- Keeps rain out of the joint between a drone's battery well and the shell above it. Electronics lie outside the well.
- The well's upper rim is a flat rectangular frame: its opening is 109.2 × 105.2 mm and its outside about 111.8 × 107.8 mm, with rounded corners.
- The shell's land faces it with an opening of 109 × 105 mm and an outside of 112 × 108 mm. The gap between them is 0.7 mm when the shell is screwed down.
- A battery slides through the opening many times a day and must not touch the seal.
- The shell is plastic and held by six widely spaced screws, so it can't press hard.
- It has to stay on the well when the shell is lifted off.
- 200 a year.

The lands are only about 1.3 to 1.5 mm wide and the shell can't press hard, which rules out a solid rubber ring. Closed-cell foam seals at low pressure and doesn't soak up water.

I take 1 mm sheet. In the 0.7 mm gap it is squeezed by 30 %, which also evens out small errors in two plastic parts.

The inside is 110 × 106 mm and the outside is 113 × 109 mm. That makes the frame 1.5 mm wide. It covers 0.9 mm of the well's land and 1 mm of the shell's, and reaches past the outside of both, so a small error in sticking it down still leaves foam between them all round. The corners are rounded with the rim, at 6 mm inside and 7.5 mm outside.

The inside lies 0.5 mm behind the edge of the shell's opening, because the battery's sprung latches slide along that edge. Flush with the well's opening, it would lie only 0.1 mm behind, and foam stuck down 0.3 mm off would stand 0.2 mm in their way. Here the same error still leaves 0.2 mm clear.

The sheet is self-adhesive and sticks to the well. It is cut by laser, because a strip this narrow would drag under a knife. The foam is EPDM with no neoprene or PVC in it, since those give off hydrogen chloride under the laser.

The part in CadQuery (millimetres):

```python
"""Rim seal."""

import cadquery as cq

BATTERY_W = 108
BATTERY_L = 104
BATTERY_R = 5
WELL_PLAY = 0.5
WELL_WALL = 1.5
WELL_W, WELL_L = BATTERY_W + 2 * (WELL_PLAY + WELL_WALL), BATTERY_L + 2 * (WELL_PLAY + WELL_WALL)
RIM_SEAL_T = 1


def pad(w, l, h, r):
    return cq.Workplane("XY").rect(w, l).extrude(h).edges("|Z").fillet(r)


seal = pad(WELL_W + 1, WELL_L + 1, RIM_SEAL_T, r=BATTERY_R + 2.5)
seal = seal.cut(pad(BATTERY_W + 2, BATTERY_L + 2, RIM_SEAL_T, r=BATTERY_R + 1))  # 0.5 behind the edge of the shell's opening, clear of the battery's latches

result = seal
```
